The upright column of a small lifting axis encloses a piston 29.4 mm in diameter and 55 mm long, which travels 150 mm. Heights count from the column's lower end. A rod bush 29.7 mm in diameter and 66 mm long fills the bottom, held by M4 set screws from front and rear at 40 mm; a 3 mm rubber ring lies on it. On top sits a block with a 30 mm bore, into which the piston may rise 4 mm; its M3 screws are on a 35 mm square. A bracket with a channel 45.6 mm wide holds the column's left side by M4 screws at 16 and 70 mm. An M5 × 0.5 switch must look at the raised piston from the rear, 8 mm below the column's top. Thrust is 150 N, the room is damp, and 120 columns are built a year.

Bush, ring, piston and travel add up to 66 + 3 + 55 + 150 = 274 mm. The block takes 4 mm, so the column is 270 mm long.

Its section is constant, which suits an extrusion in 6063-T6 that is sawn, drilled and tapped. A 45 mm square fits the bracket's channel with 0.3 mm each side. The 30 mm bore clears the piston by 0.3 mm all round and takes the bush with little play.

That leaves 7.5 mm of wall at the middle of each side, about ten turns of an M4 thread, so bracket and set screws need no inserts. The corners are thicker and take the block's four M3 threads, 10 mm deep. Two shallow grooves run along each side, and two open M3 threads stay near the top of the left one.

The part in build123d (millimetres):

```python
"""Z body."""

from build123d import *

PITCH = {3: 0.5, 4: 0.7, 5: 0.8, 6: 1}  # ISO coarse threads
SENSOR_D = 5
Z_SIDE = 45
Z_BODY_L = 270
Z_GROOVES = 9
Z_CORNER = 3
Z_BORE = 30
Z_PORTS = 35
Z_SENSOR_DOWN = 8
Z_SPARE_HOLES = [(side * 15, 246) for side in (-1, 1)]  # open threads in the column's left side
BRACKET_TO_BODY = (16, 70)
GLAND_SCREW = 40
HANG = (Align.CENTER, Align.CENTER, Align.MAX)
MX = (-1, 0, 0)
PY = (0, 1, 0)
MY = (0, -1, 0)
PZ = (0, 0, 1)


def facing(point, way, across=None):
    """A place at the point, with its z along way and its x along across."""
    return Location(Plane(origin=point, z_dir=way, x_dir=across))


def grid(dx, dy, x=0, y=0):
    return [(x + i * dx / 2, y + j * dy / 2) for i in (-1, 1) for j in (-1, 1)]


def drill(d, depth, way, points, lead=0):
    """Holes in the face that looks along way; lead is a chamfer at their mouths."""
    with Locations(*[facing(p, way) for p in points]):
        Cylinder(d / 2, depth, align=HANG, mode=Mode.SUBTRACT)
        if lead:
            Cone(d / 2, d / 2 + lead, lead, align=HANG, mode=Mode.SUBTRACT)


def tap(d, depth, way, points, pitch=0):
    """Blind threads: the core hole goes two pitches further."""
    pitch = pitch or PITCH[d]
    drill(d, depth, way, points)
    drill(d - pitch, depth + 2 * pitch, way, points)


def z_body_section():
    with BuildSketch() as section:
        RectangleRounded(Z_SIDE, Z_SIDE, Z_CORNER)
        with PolarLocations(Z_SIDE / 2, 4):
            with Locations((0, -Z_GROOVES), (0, Z_GROOVES)):
                RectangleRounded(4, 4, 1, mode=Mode.SUBTRACT)
        Circle(Z_BORE / 2, mode=Mode.SUBTRACT)
    return section.sketch


half, wall = Z_SIDE / 2, (Z_SIDE - Z_BORE) / 2 + 0.5
with BuildPart() as body:
    extrude(z_body_section(), amount=Z_BODY_L)
    tap(3, 10, PZ, [(x, y, Z_BODY_L) for x, y in grid(Z_PORTS, Z_PORTS)])
    drill(4, wall, MX, [(-half, 0, z) for z in BRACKET_TO_BODY])  # tapped M4
    tap(3, 4, MX, [(-half, y, z) for y, z in Z_SPARE_HOLES])
    for way in (PY, MY):
        drill(4, wall, way, [(0, way[1] * half, GLAND_SCREW)])  # tapped M4
    drill(SENSOR_D, wall, PY, [(0, half, Z_BODY_L - Z_SENSOR_DOWN)])  # tapped M5 x 0.5

result = body.part
```
